Housing for a small rotary valve that switches reagent lines; 900 a year. A gear motor turns a disc against a ported head.

Depths run forward from the motor's flange, which is level with the front of the mounting wall.

- Motor: 25 mm across, behind the wall; boss 8 x 2 mm; M3 threads at x ±8.5.
- Turning stack: 24.1 mm across, but only 21 over its front 2 mm; 18.5 long when shut, its sealing face at depth 24. An 80 N spring presses it forward.
- Head: 34 mm square, 3.4 mm holes on a 27 mm square, two 2.5 mm dowels at (7.5, 14) and (-6.5, -14).
- The wall has M3 nuts at the lower left and upper right of that square.
- The valve must be assembled and tested before it is mounted.
- A 4 mm sensor sleeve, from the left, reads a magnet at depth 16.25.
- Leaked liquid must show, and stay away from the motor.

A 34 mm square block, 24 mm deep, matches the head. It is milled from 6061: almost everything is bored from the front, and aluminium keeps the stack in line under the spring.

The main bore is 24.2 mm, which lets the stack turn and slide, and 18.5 mm deep. That leaves a 5.5 mm floor for the spring to push on. The motor's two screws go through the floor with their heads sunk in 6 mm pockets, so the stack can lie flat. An 8.1 mm hole takes the boss and shaft.

The four corners do two jobs. Two are tapped M3 and hold the head on at the bench; the other two are clear, for long screws into the wall. The dowel holes are 2.48 mm, for a press fit, and their uneven places let the head on one way only.

A 4.1 mm hole from the left brings the sensor up to the magnet. A 2.5 mm weep hole in the underside, 2.5 mm behind the sealing face, lets a leak out in front of the wall.

CAD program (CadQuery, mm):

```python
"""Valve body."""

import cadquery as cq

PITCH = {2.5: 0.45, 3: 0.5, 4: 0.7, 5: 0.8, 6: 1}  # ISO 261 coarse threads
CLEAR = {2.5: 2.9, 3: 3.4, 4: 4.5, 5: 5.5, 6: 6.6}  # ISO 273 clearance holes


def corners(a, b):
    return [(-a, -b), (a, -b), (a, b), (-a, b)]


DOWEL_D = 2.5
VALVE_SIZE = 34
VALVE_BODY = 24
VALVE_HEAD = 16
VALVE_BORE = 24.2
VALVE_FLOOR = 5.5
CARRIER_Z = 13.5
ROTOR_Z = 19
MAGNET_Z = (CARRIER_Z + ROTOR_Z) / 2
VALVE_HOLES = corners(13.5, 13.5)
VALVE_SCREWS, HEAD_SCREWS = VALVE_HOLES[::2], VALVE_HOLES[1::2]  # two hold a valve to the wall, two keep it shut
VALVE_DOWELS = [(7.5, 14), (-6.5, -14)]  # the head fits one way only


def tap(body, places, d, depth):
    """Blind threads, with the core hole drilled on for the tap's lead."""
    body = body.pushPoints(places).hole(d, depth)
    return body.pushPoints(places).hole(round(d - PITCH[d], 2), depth + 2 * PITCH[d])


VALVE_MOTOR_SCREWS = [(-8.5, 0), (8.5, 0)]

half = VALVE_SIZE / 2
body = (
    cq.Workplane("XZ")
    .rect(VALVE_SIZE, VALVE_SIZE)
    .extrude(VALVE_BODY)
    .edges("|Y")
    .fillet(2)
    .faces("<Y")
    .workplane(origin=(0, -VALVE_BODY, 0))
    .hole(VALVE_BORE, VALVE_BODY - VALVE_FLOOR)
)
body = body.faces("<Y").edges(cq.selectors.RadiusNthSelector(-1)).chamfer(0.4)

hall_seat = cq.Workplane("YZ", origin=(-half, -MAGNET_Z, 0)).circle(4.1 / 2).extrude(6)
# if a line is blocked, the disc lifts off the head, and the liquid leaves here
weep = cq.Workplane("XY", origin=(0, 2.5 - VALVE_BODY, -half)).circle(2.5 / 2).extrude(6)
body = body.cut(hall_seat).cut(weep)

body = (
    body.faces("<Y")
    .workplane(offset=VALVE_FLOOR - VALVE_BODY, origin=(0, -VALVE_BODY, 0))
    .pushPoints([(0, 0)])
    .hole(8.1)
    .pushPoints(VALVE_MOTOR_SCREWS)
    .cboreHole(CLEAR[3], 6, VALVE_FLOOR - 2.5)
)

body = (
    body.faces("<Y")
    .workplane(origin=(0, -VALVE_BODY, 0))
    .pushPoints(VALVE_SCREWS)
    .hole(CLEAR[3])
)
body = tap(body, HEAD_SCREWS, 3, 10.5)
body = body.pushPoints(VALVE_DOWELS).hole(DOWEL_D - 0.02)

result = body
```
